Inside a turning plastic float, this fixed housing keeps a gearmotor dry, takes its 12 N m peak reaction and sheds 27 W into the stirred air, at no more than 60 K above it. From the gearmotor's mounting face, which has a 25 × 5 mm pilot and four M4 threads on a 35 mm circle, the gearhead runs back 52 mm at 42 mm diameter and the motor 75 mm more at 45; forward come a 12 × 25 × 7 mm shaft seal and, 4 to 11 mm out, a 45 mm bearing bore that must slide on the housing even when it is hot. A hollow axle closes the rear at 138 mm with an O-ringed 48 mm spigot, 8 mm long, and a 62 mm flange with six M3 clearance holes on a 55 mm circle; everything enters through a 74.4 mm bore, and 24 are made a year.

Heat sets the form. A plain 49 mm tube has about 0.018 m² of surface. Twelve fins, 1 mm thick and 70 mm across, bring it to 0.066 m² and still pass the 74.4 mm bore. At 8 W/m²K that sheds about 0.5 W/K, so the can settles near 27 / 0.5 = 54 K over the float's air, still to be tested. But that air is shut in, and warms too. The float's 2 mm plastic wall has about 0.09 m² round the motor. At 8 W/m²K inside and some 15 outside it passes about 0.45 W/K, which adds 27 / 0.45 = 60 K. With nothing to hold the motor back, a long run ashore would thus bring the can to 114 K over the outside air, 14 K past the point where its journal binds in the bearing. So the designer of the drive's electronics is asked to set the motor driver to cut the current back once the motor's thermistor reads 90 °C. The can is cooler than the winding, so it stays within 70 K of the 20 °C at which it is measured, and the journal keeps 0.06 × 30 / 100 = 0.018 mm of play. The price is paid on long runs: in air of 20 °C the motor may then give off at most 27 × 70 / 114, or about 17 W, and rather less, as the can is cooler than the winding. Afloat, the water cools only the outside of the float's wall. The wall then passes about 0.68 W/K, which still adds 27 / 0.68 = 40 K to the 54, so in water of 20 °C the most is 27 × 70 / 94, or about 20 W. Above that the robot must slow down or rest, ashore and afloat.

Everything is round about one axis, so it is turned from 6061 bar, fins included, and hard anodised dark grey to radiate better. The bore of 45.5 mm leaves 0.25 mm round the motor for heat paste.

The front wall is 14 mm thick. It takes the 7 mm seal and the 5 mm pilot in one 25 mm bore, and the gearhead's screws. Outside it is a journal, 0.06 mm under the bearing's 45. Aluminium outgrows the steel ring by that much only at 100 K.

The rear flange is 10 mm thick, so the 8.5 mm deep spigot seat ends inside it and leaves the thin tube whole.

The part in CadQuery (millimetres):

```python
"""Motor can. Origin in its front end face, 14 mm ahead of the gearmotor's mounting face; z points to the rear.
CAN_MOUTH, CAN_FLOOR and CAN_END count from the float's middle."""

import cadquery as cq

CLEAR = {2: 2.4, 2.5: 2.9, 3: 3.4, 4: 4.5, 5: 5.5}  # holes for screws
LEAD_IN = 0.5
NOSE_BEARING = (45, 58, 7)
CAN_MOUTH, CAN_FLOOR, CAN_END, CAN_D, CAN_BORE, CAN_SEAT_D, CAN_SEAT, CAN_PCD = 80, -58, -72, 49, 45.5, 48, 8.5, 55  # the motor lies in heat paste
CAN_JOURNAL, CAN_JOURNAL_PLAY, CAN_FLANGE = 12, 0.06, 10  # the journal keeps its play to 120 °C, and the motor driver is to cut back at 90 °C; the load on it stands still, so its ring doesn't creep
FIN_D, FIN, FIN_PITCH, FINS = 70, 1, 10, 12
GEARHEAD_PCD = 35
SHAFT_SEAL = (12, 25, 7)  # DIN 3760
LID_D = 62

CAN_SHOULDER, CAN_NECK = CAN_END + CAN_JOURNAL, CAN_MOUTH - CAN_FLANGE
FIN_FIRST = CAN_NECK - FINS * FIN_PITCH


def level(z):
    """A workplane at a height counted from the float's middle."""
    return cq.Workplane("XY", origin=(0, 0, z - CAN_END))


def rod(d, z0, z1):
    return level(z0).circle(d / 2).extrude(z1 - z0)


can = (
    rod(NOSE_BEARING[0] - CAN_JOURNAL_PLAY, CAN_END, CAN_SHOULDER)
    .union(rod(CAN_D, CAN_SHOULDER, CAN_NECK))
    .union(rod(LID_D, CAN_NECK, CAN_MOUTH))
)
for k in range(FINS):
    z = FIN_FIRST + k * FIN_PITCH
    can = can.union(rod(FIN_D, z, z + FIN))

can = (
    can.cut(rod(SHAFT_SEAL[1], CAN_END, CAN_FLOOR))
    .cut(rod(CAN_BORE, CAN_FLOOR, CAN_MOUTH - CAN_SEAT))
    .cut(rod(CAN_SEAT_D, CAN_MOUTH - CAN_SEAT, CAN_MOUTH))
    .faces("<Z or >Z")
    .edges()
    .chamfer(LEAD_IN)
)

lid_screws = level(CAN_NECK).polarArray(CAN_PCD / 2, 30, 360, 6).circle(3 / 2).extrude(CAN_FLANGE)
gearhead_screws = level(CAN_END).polarArray(GEARHEAD_PCD / 2, 45, 360, 4).circle(CLEAR[4] / 2).extrude(CAN_FLOOR - CAN_END)

result = can.cut(lid_screws).cut(gearhead_screws)
```
